- A coloured accent ring on the outer face of a small robot's wheel.
- It lies on the wheel's plastic cover. Datum: the wheel axis and a flat land on that cover, which runs from 190 to 206 mm diameter.
- At the land's inner edge a round shoulder, 190 mm in diameter, rises 1 mm.
- The ring may not pass the land's outer edge, where the tyre begins.
- It turns with the wheel at up to 209 rpm and carries no load. Cleaning cloths and shoes brush against it.
- No fixings may show.
- Indoor use, dry. 60 a year.

Nothing but brushing cloths and shoes loads this ring, so it can be thin and glued. I print it in resin and paint it, which gives a clean colour edge without masking the cover.

The bore is 190.6 mm, which leaves 0.3 mm all round the shoulder: enough for paint, and still close enough to centre the ring by itself. The outside is 202 mm, so 2 mm of land stays free and squeezed-out glue doesn't reach the tyre. That leaves a flat glue face 5.7 mm wide.

The ring is 1.8 mm high and stands 0.8 mm above the shoulder, so the colour shows from the side. Its outer top corner slopes off over 1 mm, so that a cloth or shoe slides over it instead of catching.

The part in FreeCAD (millimetres):

```python
"""Wheel ring."""

import FreeCAD as App
import Part
from FreeCAD import Vector


def turned(profile):
    """Revolves a half section (radius, height) about the Z axis."""
    points = [Vector(radius, 0, height) for radius, height in profile]
    section = Part.Face(Part.makePolygon(points + points[:1]))
    return section.revolve(Vector(0, 0, 0), Vector(0, 0, 1), 360)


trim = turned([(95.3, 0), (101, 0), (101, 1), (100, 1.8), (95.3, 1.8)])

result = trim
Part.show(result)
```
